Needed: 300 a year of the plate that guards the front of a 500 g sumo robot. It lies on a steel slope of 50°, 98 mm wide, with its foot against a groove wall; all heights here run up the slope from that foot. The slope ends at 24 mm, and cable plugs behind it reach up to 26 mm. Infrared sensors look out through the plate. The middle one has two 4.2 mm beams, 4 mm each side of the centreline at 14 mm height. The outer ones cross at 35°, at 29 and 39 mm from the centreline and 14 to 15 mm height. An opponent may knock an upper corner with 50 N, square to the plate, 5.5 mm above the slope's end and 1 mm from the side. Opponents search with infrared too, so the plate should reflect little of it.

The knock decides the material. It bends the corner with 50 N x 5.5 mm = 275 N mm over about 6.5 mm of width, less a 2.2 mm hole. At 0.7 mm thickness that is some 780 MPa, so the plate is hardened spring steel, which springs back where mild steel would stay bent.

It is a flat blank, laser cut and painted matt black against infrared. The back stays bare where it is bonded to the slope.

The plate is 97.6 mm wide and 28.5 mm high, enough to cover the plugs, and its corners rise another 2.1 mm as horns. Three windows 7.5 mm high start 10 mm above the foot. The middle one is 17.5 mm wide and clears its beams by over 2 mm at the sides, but by under 1 mm above and below. The outer ones are 18.4 mm wide and lean inward; their inner and upper edges only just clear the beams, so each sensor is checked before the glue sets. Four small holes stay empty.

The part in build123d (millimetres):

```python
"""Shield."""

from build123d import *

SHIELD_W = 97.6
SHIELD_H = 28.5
SHIELD_T = 0.7
HORN_H, HORN_W, SHIELD_CORNER = 2.2, 8.5, 0.4
WINDOW_Y, WINDOW_H, WINDOW_W = 10, 7.5, 17.5
OUTER_WINDOW_X, OUTER_WINDOW_W, WINDOW_LEAN = 28.3, 18.4, 3
SHIELD_HOLE_D, SHIELD_HOLES = 2.2, [(15.4, 20.5), (45.7, 23.2)]


def shield_outline():
    half, top, sill = SHIELD_W / 2, WINDOW_Y + WINDOW_H, WINDOW_Y
    with BuildSketch() as outline:
        Polygon((-half, 0), (half, 0), (half, SHIELD_H + HORN_H), (half - HORN_W, SHIELD_H), (HORN_W - half, SHIELD_H),
                (-half, SHIELD_H + HORN_H), align=None)
        fillet([v for v in outline.vertices() if abs(v.X) > half - HORN_W / 2], SHIELD_CORNER)
        with Locations((0, sill)):
            Rectangle(WINDOW_W, WINDOW_H, align=(Align.CENTER, Align.MIN), mode=Mode.SUBTRACT)
        for side in (-1, 1):
            inner, outer = side * OUTER_WINDOW_X, side * (OUTER_WINDOW_X + OUTER_WINDOW_W)
            corners = [(inner, sill), (outer, sill), (outer - side * WINDOW_LEAN, top), (inner - side * WINDOW_LEAN, top)]
            Polygon(*corners[::side], align=None, mode=Mode.SUBTRACT)
            with Locations([(side * x, y) for x, y in SHIELD_HOLES]):
                Circle(SHIELD_HOLE_D / 2, mode=Mode.SUBTRACT)
    return outline.sketch


outline = shield_outline()
with BuildPart() as shield:
    extrude(outline, amount=SHIELD_T)

result = shield.part
```
